This is the fixed foot of a 27 kg jointed arm for indoor use, and it houses the first drive; it may be 210 mm wide, must take peaks of 330 N m tilting and 178 N m turning, and is needed 3,000 times a year. From the floor and the upright axis, x forward: four M8 anchors on a 150 mm square; a reducer's 85 mm output ring at height 174.5, with sixteen M4 screws from below on 77 mm; a column turning above 179.5; a 60 mm motor at x = −49.9, its plate held at height 142 by M4 screws at (22, ±44) and (−4, ±41) from the motor. An M16 × 1.5 stop post shouldered at height 165, x = −109, takes 1,700 N at height 185 from the drive, and 7,500 N there when the arm runs into it at full speed, and a 116 × 154 mm connector plate leaning 3° closes the rear, 162 mm behind the axis at height 96. Two 6 mm pins in the floor, at (82, 55) and (−82, −55), locate the foot, and a gauge in the column probes a notch in the deck, 79 mm from the axis at 153°.

The piece is a hollow housing with posts inside, so it is cast in A356 in a gravity die round sand cores; 3,000 a year pays for the die. T6 treatment follows, then machining.

Walls are 6 mm. The drum widens from 176 mm at the floor to 190 at the deck, inside the 210 allowed. Under the reducer ring a 94 mm boss leaves 10.5 mm of metal for the sixteen screws. The foot is open by 156 mm, so the motor and those screws go in from below.

Tilting over a corner loads one anchor with 330/0.212 = 1,560 N, and 17 mm of metal lies under each head. The underside is relieved by 2 mm between four corner pads, so the base stands on its corners, next to the anchors. The foot's corner pockets are 24 mm wide, which leaves 4.1 mm of metal beside each locating pin's hole. Pockets of 30 mm would leave 1.1 mm, too thin a wall beside a sand core, and turning pushes the pin against it. The stop has its own boss, tapped 22.5 mm deep. The blow of 7,500 N, 20 mm above the shoulder, bends the boss's wall round the post, 34 mm outside and 24 inside, with 150,000/2,900 = 52 MPa, against a yield of 185. The 6 mm roof of the connector box, from which the boss hangs, bears more. Its middle lies 12.5 mm below the blow, so 7,500 × 12.5 = 94,000 N mm bend it round the boss with about 0.9 × 94,000/(17 × 6²) = 138 MPa, where 0.9 is the handbook's factor for a plate round a stiff hub. The push itself adds 7,500/(2 × 34 × 6) = 18, which makes 156 MPa: it holds, with little to spare. The blow also turns the foot with 7,500 × 0.109 = 818 N m, or 818/(4 × 0.106) = 1,930 N at each anchor; M8 screws of class 8.8, drawn to 16,000 N, hold 16,000 × 0.15 = 2,400 N each by friction. The connector box is 124 mm wide.

CAD program (build123d, mm):

```python
"""Base."""

import functools
import math
from typing import NamedTuple
from build123d import *

CENTRE = (0, 0)
STOCK = 1.5  # on cast faces that are machined
DRAFT = math.tan(math.radians(1.5))
PRINT = 22  # length of a core print
OVERRUN = 6  # how far a body is drawn past the face that trims it
LEAD_IN = 0.5
EDGE_BREAK = 0.3  # on a cut edge that a hand meets
POINT = 140  # of a carbide drill
PITCH = {2.5: 0.45, 3: 0.5, 4: 0.7, 5: 0.8, 6: 1, 8: 0.75, 12: 1, 16: 1.5}
TAP_DRILL = {2.5: 2.05, 3: 2.5, 4: 3.3, 5: 4.2, 6: 5, 8: 7.25, 12: 11, 16: 14.5}
CLEAR = {2.5: 2.9, 3: 3.4, 4: 4.5, 5: 5.5, 6: 6.6, 8: 9}


def circle_of(pcd, count, start=0.0, at=CENTRE):
    angles = [math.radians(start + 360 * k / count) for k in range(count)]
    return [(at[0] + pcd / 2 * math.cos(a), at[1] + pcd / 2 * math.sin(a)) for a in angles]


def about(at, offsets, angle=0.0):
    c, s = math.cos(math.radians(angle)), math.sin(math.radians(angle))
    return [(at[0] + u * c - v * s, at[1] + u * s + v * c) for u, v in offsets]


def radial(radius, angle, at=CENTRE, half=2.5):
    """A spot at a radius and an angle, and the two ends of a short radial line through it."""
    return about(at, [(radius, 0), (radius - half, 0), (radius + half, 0)], angle)


def corners(u, v):
    return [(u, v), (-u, v), (-u, -v), (u, -v)]


class Reducer(NamedTuple):
    """A sealed strain-wave unit with its crossed roller bearing, along z from the output face to its back."""
    size: int
    ratio: int
    length: float
    flange: float
    flange_z: tuple
    body: float
    outer: tuple  # screw circle of the housing: diameter, count, first angle
    ring: float
    inner: tuple  # tapped circle of the output ring
    screw: float
    shaft: float  # the input, in its bearings and seals
    hollow: float
    shaft_z: tuple
    hub: tuple  # round the input's bearings: diameter, how far it stands out of the output face, how far it reaches in from the back
    seal: float  # bore of the O-ring in the output face
    grams: int
    cover: float = 0  # the diameter of a back cover that stands beyond the flange

    @property
    def gear(self):
        """How long it is without such a cover."""
        return self.flange_z[1] if self.cover else self.length


REDUCER = {
    "A1": Reducer(25, 80, 37, 110, (17, 34), 90, (102, 12, 0), 85, (77, 16, 180 / 16), 4, 40, 27, (-9, 34), (56, 8, 13), 66, 1900, 80),
    "A2": Reducer(25, 100, 37, 110, (15, 37), 90, (102, 12, 0), 85, (77, 16, 0), 4, 26, 14, (-7.5, 10.5), (30, 0, 4), 56, 1500),
    "A3": Reducer(20, 80, 33.5, 90, (16, 29), 77, (84, 12, 0), 70, (62, 16, 0), 3, 17, 0, (-15.5, 31), (36, 14, 12), 52, 1000, 48),
    "A4": Reducer(17, 50, 32.5, 80, (13.5, 26.5), 67, (74, 12, 15), 60, (54, 16, 180 / 16), 3, 25, 19, (3, 33.5), (36, 0, 12), 45, 650, 62),
    "A5": Reducer(14, 50, 23.5, 70, (9.5, 23.5), 57, (64, 8, 0), 50, (44, 8, 22.5), 3, 13, 8, (3, 21), (22, 0, 8), 35, 400),
    "A6": Reducer(11, 50, 18, 70, (6, 8.5), 57, (64, 8, 22.5), 51, (46, 12, 15), 2.5, 13, 8, (5.8, 14), (20, 0, 3), 18, 280),
}
BELT = {"A1": (5, 235, 49.9), "A3": (5, 400, 140.2), "A4": (3, 141, 28.4), "A5": (3, 237, 76.5), "A6": (3, 291, 109.6)}
FOOT, FOOT_H = 179, 20
FOOT_PAD, FOOT_RELIEF = 48, 2  # where the corner pads begin, and how far they stand out
FOOT_NOTCH, FOOT_NOTCH_DEPTH = (36, 27), 6  # half widths at its mouth and at its floor
FOOT_POCKET = ((87, 99), (-12, 12))  # along and across a diagonal; it leaves a wall of 4 beside the locating pins
FOOT_PINS = [(82, 55), (-82, -55)]
ANCHORS = corners(75, 75)
EARTH_PAD = (0, 15)
FOOT_STUD = (55, -83)
DRUM_R, DRUM_TOP = (88, 95), 178.5  # the radius at the floor and at the top
BASE_WALL = 6
BOX_Z, BOX_FRONT = (14, 177), -50  # the connector box
BOX_HALF, BOX_CORNER = 62, 12
STOP = (-109, 0)
STOP_Z, STOP_WELL, STOP_THREAD = 165, 24, (16, 20)
ANCHOR_SEAT, ANCHOR_SEAT_Z = 17, 17
A1_FACE = 174.5  # where the reducer's output ring sits
DECK_T, DECK_RIB = 7, 30
DECK_BOSS, DECK_UNDER, DECK_BORE = 94, 164, 60  # the boss under the reducer
A1_MOTOR = (-BELT["A1"][2], 0)
A1_PLATE_Z = 142
A1_PLATE_SLOTS = [(22, 44), (-4, 41), (-4, -41), (22, -44)]  # from the motor
HATCH_R, HATCH_D, HATCH_Z = 78, 166, 6  # the opening in the foot, and the seat of its plate
HATCH_SCREWS = circle_of(150, 3)
BASE_BRACKET, BASE_BRACKET_Z = (30, 51), 160.5
BASE_EARTH = (-16, -62)  # under the deck
PANEL_LEAN, PANEL_X, PANEL_Z = 3, -167, 87
PANEL = Rot(0, PANEL_LEAN, 0)
PANEL_SCREWS = about((0, PANEL_Z), [(y, z) for y in (-52, 52) for z in (-66, 0, 66)])
A1_GAUGE, *A1_NOTCH = radial(79, 153)  # a gauge that the column carries, and the notch in the deck that its probe finds
BRACKET_PITCH = 12


def point(axis, spot, level):
    """The place at a level along an axis. A spot is (y, z) across X, (x, z) across Y and (x, y) across Z."""
    u, v = spot
    return Vector({"X": (level, u, v), "Y": (u, level, v), "Z": (u, v, level)}[axis[-1]])


def sign(side):
    return -1 if side[0] == "-" else 1


def facing(side, spot, level):
    """A plane whose z points to that side."""
    return Plane(point(side, spot, level), point(side, (1, 0), 0), point(side, CENTRE, sign(side)))


def line(a, b):
    return Edge.make_line(a, b)


def path(*points):
    return [line(a, b) for a, b in zip(points, points[1:])]


def swung(edges, angle, axis):
    return Solid.revolve(Face(Wire(edges)), angle, axis)


def turned(axis, profile, spot=CENTRE):
    """A round body from its outline of (diameter, level)."""
    rim = [(0, profile[0][1]), *(p for p in profile if p[0]), (0, profile[-1][1])]
    points = [point(axis, (spot[0] + d / 2, spot[1]), level) for d, level in rim]
    return swung(path(*points, points[0]), 360, Axis(point(axis, spot, 0), point(axis, CENTRE, 1)))


def rod(axis, d, a, b, spot=CENTRE):
    return Solid.make_cylinder(d / 2, abs(b - a), facing(axis[-1], spot, min(a, b)))


def rods(axis, d, a, b, spots):
    return [rod(axis, d, a, b, spot) for spot in spots]


def box(axis, a, b, u, v):
    return prism(axis, a, b, [(u[0], v[0]), (u[1], v[0]), (u[1], v[1]), (u[0], v[1])])


def prism(axis, a, b, outline):
    return Solid.extrude(Face(Wire.make_polygon([point(axis, p, a) for p in outline])), point(axis, CENTRE, b - a))


def oblong(axis, level, u, v, radius):
    sharp = Wire.make_polygon([point(axis, p, level) for p in ((u[0], v[0]), (u[1], v[0]), (u[1], v[1]), (u[0], v[1]))])
    return Face(sharp).fillet_2d(radius, sharp.vertices()).outer_wire()


def window(axis, a, b, u, v, radius):
    return Solid.extrude(Face(oblong(axis, a, u, v, radius)), point(axis, CENTRE, b - a))


def lug(axis, d, a, b, spot, toward, reach=14):
    """A screw boss with a web that ties it to the wall that lies away from a point."""
    angle = math.degrees(math.atan2(spot[1] - toward[1], spot[0] - toward[0]))
    p = [point(axis, q, a) for q in about(spot, [(0, d / 2), (-d / 2, 0), (0, -d / 2), (reach, -d / 2), (reach, d / 2)], angle)]
    return Solid.extrude(Face(Wire([Edge.make_three_point_arc(*p[:3]), *path(*p[2:], p[0])])), point(axis, CENTRE, b - a))


def ridge(along, level, rise):
    """All that lies beyond a roof over the parting plane: it gives a face of stock its draft."""
    roof = [(-300, level - rise * 300 * DRAFT), (0, level), (300, level - rise * 300 * DRAFT), (300, level + rise * 60),
            (-300, level + rise * 60)]
    return prism(along, -300, 300, [p[::-1] for p in roof] if along == "Z" else roof)


class Holes(NamedTuple):
    """Holes from one side: drilled, tapped (to that depth of thread), reamed, or spot-faced flat."""
    name: str
    side: str
    spots: list
    face: float
    d: float
    depth: float
    kind: str = "drill"
    above: float = 0.5

    def outline(self):
        """Diameters and depths below the face."""
        d, depth = self.d, self.depth
        if self.kind == "flat":
            return [(d, -self.above), (d, depth)]
        core, deep = {"drill": (d, depth), "ream": (d - 0.2, depth + 1), "tap": (TAP_DRILL.get(d), depth + 2 * PITCH.get(d, 0))}[self.kind]
        step = [(d, depth), (core, depth)] if core < d else []
        return [(d, -self.above), *step, (core, deep), (0, deep + core / 2 / math.tan(math.radians(POINT / 2)))]

    def solids(self):
        return [turned(self.side, [(d, self.face - sign(self.side) * depth) for d, depth in self.outline()], spot) for spot in self.spots]


class Seat(NamedTuple):
    """A round seat milled down to its floor. One with a mouth is a fit, with a lead-in there; inner is the hole that the casting has."""
    name: str
    side: str
    spot: tuple
    d: float
    floor: float
    top: float
    inner: float = 0
    mouth: float = None
    bored_from: str = ""  # the other side, if it is bored in the set-up of what must run in line with it

    def solids(self):
        if self.mouth is None:
            return [rod(self.side, self.d, self.floor, self.top, self.spot)]
        return [turned(self.side,
                       [(self.d, self.floor),
                        (self.d, self.mouth - sign(self.side) * LEAD_IN),
                        (self.d + 2 * LEAD_IN + 0.4, self.mouth + sign(self.side) * 0.2)],
                       self.spot)]


class Sink(NamedTuple):
    """Round mouths that lie too deep for a chamfer mill; the point of a long drill breaks their edge."""
    name: str
    side: str
    spots: list
    face: float
    d: float
    drill: float

    def level(self, d):
        return self.face + sign(self.side) * ((d - self.d) / 2 / math.tan(math.radians(POINT / 2)) - EDGE_BREAK)

    def solids(self):
        return [turned(self.side, [(d, self.level(d)) for d in (self.d - 1, self.drill)], spot) for spot in self.spots]


class BackFace(NamedTuple):
    """A face cut from behind, through its own bore."""
    name: str
    side: str
    spot: tuple
    d: float
    level: float
    bore: float

    def solids(self):
        return [rod(self.side, self.d, self.level, self.level - 4 * sign(self.side), self.spot)]


class Flat(NamedTuple):
    """A face milled over a rectangle, in passes along u (0) or v (1) that run out at both ends."""
    name: str
    side: str
    level: float
    top: float
    u: tuple
    v: tuple
    along: int = 0

    def solids(self):
        return [box(self.side, self.level, self.top + sign(self.side), self.u, self.v)]


class Notch(NamedTuple):
    """A V of 90 degrees between two spots: for a gauge's probe, or as a tick."""
    name: str
    side: str
    ends: list
    face: float
    depth: float = 1

    def solids(self):
        a, b = (point(self.side, spot, self.face - sign(self.side) * self.depth) for spot in self.ends)
        up = point(self.side, CENTRE, sign(self.side) * (self.depth + 0.8))
        across = (b - a).normalized().cross(up)
        tips = [swung(path(p, p + up + across * way, p + up, p), 180, Axis(p, up)) for p, way in ((a, -1), (b, 1))]
        return [Solid.extrude(Face(Wire.make_polygon([a, a + up + across, a + up - across])), b - a).fuse(*tips)]


def tapped(name, side, spots, face, d, depth):
    return Holes(name, side, spots, face, d, depth, "tap")


def spot_faces(name, side, spots, level, d, above):
    return Holes(name, side, spots, level, d, 0, "flat", above)


def machined(blank, features):
    with BuildPart() as part:
        add(blank)
        for feature in features:
            add(feature.solids(), mode=Mode.SUBTRACT, clean=False)
    return part.part


class Casting(NamedTuple):
    """What the die forms, and the sand cores that stand in it."""
    # It goes out to be heat-treated to T6 (yield 185 MPa) before it is machined.
    # The fillets of R1.5 in its inside corners are left out
    outside: Part
    cores: list

    def blank(self):
        with BuildPart() as part:
            add(self.outside)
            for core in self.cores:
                add(core, mode=Mode.SUBTRACT, clean=False)
        return part.part


def drum_d(z, wall=0.0):
    return 2 * (DRUM_R[0] + (DRUM_R[1] - DRUM_R[0]) * z / DRUM_TOP - wall)


def foot_section(x, less):
    y, top = FOOT / 2 - abs(x) * DRAFT - less, FOOT_H + 1 - abs(x) * DRAFT
    return Wire.make_polygon([(x, -y, -OVERRUN), (x, y, -OVERRUN), (x, y, top), (x, -y, top)])


def box_section(x, wall):
    less = wall + (BOX_FRONT - x) * DRAFT
    return oblong("X", x, (less - BOX_HALF, BOX_HALF - less), (BOX_Z[0] + less, BOX_Z[1] - less), BOX_CORNER - wall)


def earth_pad_section(x, half):
    return oblong("X", x, (-half, half), (EARTH_PAD[1] - half + 2, EARTH_PAD[1] + half - 2), 1)


def base_outside():
    """The die parts at x = 0."""
    half, low, high = FOOT / 2, -OVERRUN, DRUM_TOP + OVERRUN
    (wide, narrow), deep = FOOT_NOTCH, FOOT_NOTCH_DEPTH
    with BuildPart() as part:
        # the foot, with rounded corners and a notch in front
        rows = [(-half, 5), (2 - half, 1.5), (6 - half, 0), (0, 0), (half - 6, 0), (half - 2, 1.5), (half, 5)]
        add(Solid.make_loft([foot_section(*row) for row in rows], ruled=True))
        notch = [(half + 1, wide), (half - deep, narrow), (half - deep, -narrow), (half + 1, -wide)]
        add(prism("Z", low - 1, FOOT_H + 2, notch), mode=Mode.SUBTRACT)
        # the drum, and the pad for the earth screw
        add(turned("Z", [(drum_d(low), low), (drum_d(high), high)]))
        add(Solid.make_loft([earth_pad_section(half - 5, 7.5), earth_pad_section(half + 0.5, 7)]))
        # the connector box with its leaning rear face
        add(Solid.make_loft([box_section(BOX_FRONT, 0), box_section(PANEL_X - OVERRUN, 0)]))
        add(PANEL * box("X", PANEL_X, PANEL_X - 30, (-80, 80), (-20, 200)), mode=Mode.SUBTRACT)
        # stock on the deck and under the foot
        add([ridge("Y", DRUM_TOP + STOCK + DRUM_R[1] * DRAFT, 1), ridge("Y", -STOCK - half * DRAFT - 0.5, -1)], mode=Mode.SUBTRACT)
    return part.part


def base_core():
    deck, sill, slab = DRUM_TOP - DECK_T, HATCH_Z + 8, FOOT / 2 + 8
    hatch, seat, (x, y) = HATCH_D - 2 * STOCK, REDUCER["A1"].ring - 2 * STOCK, BASE_BRACKET
    opening = [(hatch, -PRINT), (hatch, HATCH_Z - STOCK), (2 * HATCH_R, HATCH_Z - STOCK), (2 * HATCH_R, sill)]
    wall = [(drum_d(sill + 5, BASE_WALL), sill + 5), (drum_d(deck - 5, BASE_WALL), deck - 5), (drum_d(deck, BASE_WALL + 5), deck)]
    boss = [(DECK_BOSS + 10, deck), (DECK_BOSS, DECK_UNDER - STOCK), (DECK_BORE, DECK_UNDER - STOCK), (DECK_BORE, A1_FACE + STOCK)]
    with BuildPart() as part:
        # the rooms in the drum and in the box
        add(turned("Z", [*opening, *wall, *boss, (seat, A1_FACE + STOCK), (seat, DRUM_TOP + PRINT)]))
        add(Solid.make_loft([box_section(BOX_FRONT - 6, BASE_WALL), box_section(PANEL_X - PRINT, BASE_WALL)]))
        # the underside of the foot, with a pocket in each corner
        add(box("Z", -PRINT, -STOCK, (-slab, slab), (-slab, slab)))
        add([Rot(0, 0, angle) * window("Z", -PRINT / 2, FOOT_H / 2 + 2, *FOOT_POCKET, 3) for angle in (45, 135, 225, 315)])
        # lugs for the bottom plate
        add([lug("Z", 14, HATCH_Z - STOCK, sill + 3, spot, CENTRE) for spot in HATCH_SCREWS], mode=Mode.SUBTRACT)
        # a rib under the deck, which also feeds the reducer's boss
        add(box("Z", DECK_UNDER - STOCK, DRUM_TOP, (DECK_BOSS / 2 - 2, DRUM_R[1]), (-DECK_RIB / 2, DECK_RIB / 2)), mode=Mode.SUBTRACT)
        # posts for the motor plate; bosses for the stop, the earth lug and the cable bracket
        posts = rods("Z", 13, A1_PLATE_Z - STOCK, DRUM_TOP, about(A1_MOTOR, A1_PLATE_SLOTS))
        foot = STOP_Z - STOP_THREAD[1]
        stop = turned("Z", [(12, foot - 12), (26, foot - 6), (28, STOP_Z - 8), (STOP_WELL + 10, STOP_Z - 3), (STOP_WELL + 10, DRUM_TOP)], STOP)
        add([*posts, stop, rod("Z", 12, DECK_UNDER - STOCK, DRUM_TOP, BASE_EARTH)], mode=Mode.SUBTRACT)
        add(window("Z", BASE_BRACKET_Z, DRUM_TOP, (x - 12, x + 12), (y - 7, y + 7), 5), mode=Mode.SUBTRACT)
        # lugs for the connector plate
        add([PANEL * lug("X", 11, PANEL_X, PANEL_X + 14, spot, (0, spot[1]), 8) for spot in PANEL_SCREWS], mode=Mode.SUBTRACT)
    return part.part


def stop_core():
    """It lightens the boss of the stop, which would freeze last."""
    well, hole, floor = STOP_WELL - 2 * STOCK, TAP_DRILL[STOP_THREAD[0]] - 2 * STOCK, STOP_Z + STOCK
    return turned("Z", [(hole - 1, STOP_Z - STOP_THREAD[1] - 2), (hole, floor), (well, floor), (well, DRUM_TOP + PRINT)], STOP)


@functools.cache
def base_casting():
    return Casting(base_outside(), [base_core(), stop_core()])


def bracket_screws(spot, angle=0):
    return about(spot, [(BRACKET_PITCH / 2, 0), (-BRACKET_PITCH / 2, 0)], angle)


def base_features():
    unit, over, across = REDUCER["A1"], (-100, 100), (-FOOT_PAD, FOOT_PAD)
    posts = about(A1_MOTOR, A1_PLATE_SLOTS)
    return [Flat("foot", "-Z", 0, -4, over, over),
            Flat("relief", "-Z", FOOT_RELIEF, 0, over, across),
            Flat("relief", "-Z", FOOT_RELIEF, 0, across, over, 1),
            Seat("bottom plate seat", "-Z", CENTRE, HATCH_D, HATCH_Z, -1, 132),
            spot_faces("motor plate posts", "-Z", posts, A1_PLATE_Z, 16, 2),
            tapped("motor plate", "-Z", posts, A1_PLATE_Z, 4, 10),
            spot_faces("room for the motor's end screw", "-Z", [A1_MOTOR], DECK_UNDER, 16, 2),
            tapped("bottom plate", "-Z", HATCH_SCREWS, HATCH_Z, 4, 8),
            tapped("cable bracket", "-Z", bracket_screws(BASE_BRACKET), BASE_BRACKET_Z, 3, 8),
            spot_faces("earth lug seat", "-Z", [BASE_EARTH], DECK_UNDER, 16, 2),
            tapped("earth lug", "-Z", [BASE_EARTH], DECK_UNDER, 4, 8),
            Holes("anchor holes", "-Z", ANCHORS, 0, CLEAR[8], FOOT_H + 2),
            Holes("locating pins", "-Z", FOOT_PINS, 0, 6, 10, "ream"),
            Flat("deck", "+Z", DRUM_TOP, DRUM_TOP + 4, over, over),
            Seat("A1 output seat", "+Z", CENTRE, unit.ring, A1_FACE, DRUM_TOP + 1, DECK_BORE, DRUM_TOP),
            BackFace("underside of the deck", "+Z", CENTRE, 88, DECK_UNDER, DECK_BORE),
            Holes("A1 output screws", "+Z", circle_of(*unit.inner), A1_FACE, CLEAR[unit.screw], A1_FACE - DECK_UNDER + 1),
            Notch("A1 mastering notch", "+Z", A1_NOTCH, DRUM_TOP),
            spot_faces("stop's well", "+Z", [STOP], STOP_Z, STOP_WELL, DRUM_TOP + 1 - STOP_Z),
            tapped("stop", "+Z", [STOP], STOP_Z, STOP_THREAD[0], STOP_THREAD[1] + 2.5),
            spot_faces("anchor seats", "+Z", ANCHORS, ANCHOR_SEAT_Z, ANCHOR_SEAT, 3),
            Sink("edge of the anchor seats", "+Z", ANCHORS, FOOT_H + 1 - abs(ANCHORS[0][0]) * DRAFT, ANCHOR_SEAT, 20),
            tapped("earth screw", "+X", [EARTH_PAD], FOOT / 2 + 0.5, 3, 7)]


PANEL_HOLES = tapped("connector plate", "-X", PANEL_SCREWS, PANEL_X, 4, 8)  # square to the leaning rear face
FOOT_TOP = Pos(*FOOT_STUD, FOOT_H + 1 - FOOT_STUD[0] * DRAFT) * Rot(0, math.degrees(math.atan(DRAFT)), 0)
FOOT_STUD_HOLE = tapped("bonding stud", "+Z", [CENTRE], 0, 4, 9.5)  # square to the drafted top of the foot


def heading(frame, d=(0, 0, 1)):
    return [round(v, 6) for v in (frame * Pos(d)).position - frame.position]


def step(names, frame, side, travel):
    return {"put": names, "from": heading(frame, point(side, CENTRE, sign(side))), "travel": travel}


with BuildPart() as part:
    add(machined(base_casting().blank(), base_features()))
    add([PANEL * hole for hole in PANEL_HOLES.solids()] + [FOOT_TOP * hole for hole in FOOT_STUD_HOLE.solids()], mode=Mode.SUBTRACT, clean=False)

result = part.part
```
